Design the cover of an oil-filled battery box that works at sea pressure inside a flooded underwater vehicle. The box's rim measures 260 x 510 mm round a 232 x 474 mm opening, and has 24 M5 threads: from the centre, nine along each long side at x = ±123 mm with 60 mm pitch, and three on each end at y = ±246 mm with x = -60, 0 and 60 mm. A gasket 1.25 mm thick when pressed lies between, and the frame passes 11.75 mm above the gasket while the box slides in and out sideways. Sea pressure is the same inside and out, but gas from the cells can raise the inside by 0.5 bar before a relief valve opens. One is needed each year.

Only the 0.5 bar of gas loads this cover, because the oil carries the sea's pressure. I treat it as a plate resting on its screw lines, 246 mm apart: 0.61 x 0.05 x 246² / 6² = 51 MPa at 6 mm thickness. That is far below the yield of 6061-T6, and the middle rises by about 1.4 mm.

The height decides as much as the stress. 6 mm of plate and a 2.75 mm button head leave 3 mm under the frame, so the box slides without catching. Ribs or a domed cover would use up that gap for strength that isn't needed.

So it stays a flat plate, laser-cut to the rim's outline with 3 mm corners. The 24 holes are 5.5 mm, drilled in a jig to match the rim. Anodising protects it from seawater above and lets the gasket seal on a clean face below.

The model, in CadQuery:

```python
"""Battery lid. 50 MPa when the relief valve opens."""

import cadquery as cq

SIDES = (1, -1)  # port, starboard
BATTERY_W = 260
BATTERY_L = 510
BATTERY_SIDE = 14
BATTERY_END = 18
LID_T = 6
LID_PITCH = 60
LID_SCREWS = [(x * (BATTERY_W - BATTERY_SIDE) / 2, k * LID_PITCH) for x in SIDES for k in range(-4, 5)] + [(k * LID_PITCH, y * (BATTERY_L - BATTERY_END) / 2) for k in (-1, 0, 1) for y in SIDES]

result = (
    cq.Workplane("XY")
    .box(BATTERY_W, BATTERY_L, LID_T, centered=(True, True, False))
    .edges("|Z")
    .fillet(3)
    .faces(">Z")
    .workplane(origin=(0, 0, LID_T))
    .pushPoints(LID_SCREWS)
    .hole(5.5)
)
```
